In a sprung ankle, two plungers push against the underside of an aluminium fork. This part takes their wear. The datum is the ankle's axis.
- The fork's flat roof lies 30.1 mm above the axis, in a gap 26.3 mm wide, and is 60 mm long fore and aft. One M6 screw goes up through its middle.
- The plungers are hardened steel, with domed tips of 12 mm radius, 21 mm before and behind the axis. They slide on the surface and press with up to 460 N each.
- That surface must lie 24.1 mm above the axis. At 20° of tilt a corner of the foot's stirrup stops on it about 25 mm from the middle, with up to 4.4 kN.
- It must not turn about its screw, and must be replaceable.
- Dust and wet wiping.
- 240 a year.

A 12 mm dome pressed on a steel flat with 460 N makes a peak contact pressure of about 2,000 MPa. Aluminium or mild steel would soon be dented, so the plate is tool steel O1, hardened to 56 HRC.

It is a plain rectangle, laser cut from 6 mm sheet, the distance between roof and working surface. The full 60 mm length covers both plungers and the places where the stirrup's corners land. The roof backs it all along, so the 4.4 kN presses it and doesn't bend it.

At 25.6 mm wide it has 0.35 mm of play on each side of the gap. The fork's cheeks keep it from turning, and one screw is enough. That screw is countersunk, so nothing stands below the working surface.

The corners are rounded to 4 mm. After hardening the plate is tumbled, blackened and oiled. Blackening alone hardly keeps rust off under wet wiping, so the plate is oiled again at each service.

The part in CadQuery (millimetres):

```python
"""Strike plate. Lies under the fork's roof: the plungers bear on it, and the stirrup's corners stop against it.
Drawn upside down: its origin is the middle of the face against the roof, 30.1 above the ankle's axis, and z points down to the working surface."""

import cadquery as cq

FORK_HALF = 30
FORK_GAP = 26.3
STRIKE_T = 6
CLEAR = {3: 3.4, 4: 4.5, 5: 5.5, 6: 6.6, 8: 9, 10: 11, 16: 17.5}


def countersink(places, m):
    """Clearance holes for ISO 10642 heads."""
    return places.cskHole(CLEAR[m], 2 * 1.12 * m, 90)


def webbing(length, width, thick):
    return cq.Workplane("XY").box(length, width, thick, centered=(True, True, False)).edges("|Z").fillet(4)


plate = webbing(2 * FORK_HALF, FORK_GAP - 0.7, STRIKE_T)
plate = countersink(plate.faces(">Z").workplane(origin=(0, 0, STRIKE_T)), 6)

result = plate
```
